This is half of the shell round a patient table's pedestal, split lengthwise; 300 a year. Heights are from the floor with the lift 48 mm below its top, plan sizes from the pedestal's middle.

The shell rides with the lift, 48 mm up and 232 mm down. It slides over a fixed steel skirt that reaches 229.5 mm to the side, 399.5 mm to the foot end and 374.5 mm to the head end, with its top at 372 mm. The two must overlap at every height, except above the sockets.

A bracket 200 mm long is bonded inside, its face 262 mm from the middle plane, between 583 and 623 mm high. Above, a tilting apron dips into the shell. At 740 mm it reaches 257 mm sideways and 424 to 429 mm endways, and wants about 5 mm of air.

On the skirt's foot end are fixed sockets, up to 192 mm high and 72 mm either side of the middle. Their plugs stick out and must never be hit.

The shell is formed lying on its side, so the open split faces the tool's mouth. ABS sheet is pressure-formed in a hollow tool; the end walls draft by 1°. The walls are drawn 3 mm thick. The tool is 285 mm deep and stretches the sheet to about 2.4 times its area, so the sheet starts 8 mm thick and leaves 3.3 mm on average; a 3 mm sheet would leave 1.3 mm. The wall stays thickest near the split, and what it has over 3 mm there comes off the apron's air: at worst it keeps the sheet's 8 mm, and takes all 5 mm. So at both ends the top 40 mm must be routed inside to the 3 mm drawn; below that the apron has curved 6 mm further in, and clears even an 8 mm wall by 6 mm.

Outside, it is 265 mm to the side and 432 mm to the ends, growing to about 437 at the split, with 140 mm corners. The inner side wall lands on the bracket at 262 mm and leaves the apron 5 mm.

It runs from 318 to 740 mm. With the lift fully up the lower edge is at 366 mm, still 6 mm below the skirt's top. The lowest 42 mm slope inward by 22 mm, which narrows the gap to the skirt to about 10 mm at the side.

At the foot end a notch is routed, 85 mm from the middle and up to 445 mm. With the lift down its top is at 213 mm, 21 mm above the highest socket. The price is an opening above the skirt there, 121 mm high with the lift fully up. Bare, it is a trap: when the lift comes down, the notch's top passes the skirt's top with only 34 mm between them, and catches a hand or arm that reaches in. So the notch's top wears a bought pressure-sensitive edge that stops the lift. It stands 15 mm high, which leaves 6 mm free above the highest socket, and 106 mm of the opening with the lift fully up. It is one piece, 168 mm long, pushed on from below over both halves of the shell once they hang, and pulled off before either is taken away. Its clip takes a 3 mm wall, and near the split the wall may be up to 8 mm thick, so the 12 mm above the notch are routed inside to the 3 mm drawn. The other half's designer is asked for the same rim. The lift's designer is asked for the edge's lead, and for a lift that stops within 0.1 s on its way down when the edge is pressed or its lead breaks, and can still go up to free the hand. At 30 mm/s it runs on by 3 mm, so the edge must yield at least that much after it has switched. Until the lift obeys the edge, the trap remains, and no table with this notch may be delivered. The bonded bracket carries the shell, so no screw shows.

The model, in FreeCAD:

```python
"""Far pedestal cover."""

import math

import FreeCAD as App
import Part
from FreeCAD import Vector

THIN_WALL = 3
SEAM_GAP = 0.6
PANEL_HALF = 85
PEDESTAL_HALF = (432, 265)
PEDESTAL_BOTTOM = 318
PEDESTAL_TOP = 740
PEDESTAL_CORNER = 140
PEDESTAL_CHAMFER, PEDESTAL_NOTCH, PEDESTAL_DRAFT = (22, 42), 445, 1  # the band at the lower edge, in and up; the top of the notch over the connector panel

(x, y), (step_in, rise) = PEDESTAL_HALF, PEDESTAL_CHAMFER
lean = math.atan(step_in / rise)


def plan(depth, z):
    """The outline of the pedestal at height z, moved inward by depth."""
    draft = math.radians(PEDESTAL_DRAFT)
    r = PEDESTAL_CORNER - depth
    center_x = x + PEDESTAL_CORNER * math.tan(draft) - PEDESTAL_CORNER / math.cos(draft)
    center_y = y - PEDESTAL_CORNER
    front_x = x + (y + 100) * math.tan(draft) - depth / math.cos(draft)

    def corner(side, angle):
        return Vector(side * (center_x + r * math.cos(angle)), center_y + r * math.sin(angle), z)

    middle = (draft + math.pi / 2) / 2
    front_right, front_left = Vector(front_x, -100, z), Vector(-front_x, -100, z)
    right, back_right = corner(1, draft), corner(1, math.pi / 2)
    left, back_left = corner(-1, draft), corner(-1, math.pi / 2)
    return Part.Wire([
        Part.LineSegment(front_right, right).toShape(),
        Part.Arc(right, corner(1, middle), back_right).toShape(),
        Part.LineSegment(back_right, back_left).toShape(),
        Part.Arc(back_left, corner(-1, middle), left).toShape(),
        Part.LineSegment(left, front_left).toShape(),
        Part.LineSegment(front_left, front_right).toShape(),
    ])


def body(wall):
    """The pedestal, moved inward by the wall, reaching past the heights where it is trimmed."""
    z = PEDESTAL_BOTTOM + rise + wall * math.tan(lean / 2)
    upper = Part.Face(plan(wall, z)).extrude(Vector(0, 0, PEDESTAL_TOP))
    band = Part.makeLoft([plan(wall + 2 * step_in, z - 2 * rise), plan(wall, z)], True, True)
    return upper.fuse(band)


ends = Part.makeBox(1000, 500 - SEAM_GAP / 2, PEDESTAL_TOP - PEDESTAL_BOTTOM,
                    Vector(-500, SEAM_GAP / 2, PEDESTAL_BOTTOM))
# a pressure-sensitive edge, 15 high, is pushed onto its top, where the wall is routed to 3
panel_notch = Part.makeBox(200, 2 * PANEL_HALF, PEDESTAL_NOTCH - PEDESTAL_BOTTOM + 30,
                           Vector(300, -PANEL_HALF, PEDESTAL_BOTTOM - 30))

piece = body(0).cut(body(THIN_WALL))
piece = piece.common(ends)
piece = piece.cut(panel_notch)

result = piece.removeSplitter()
Part.show(result)
```
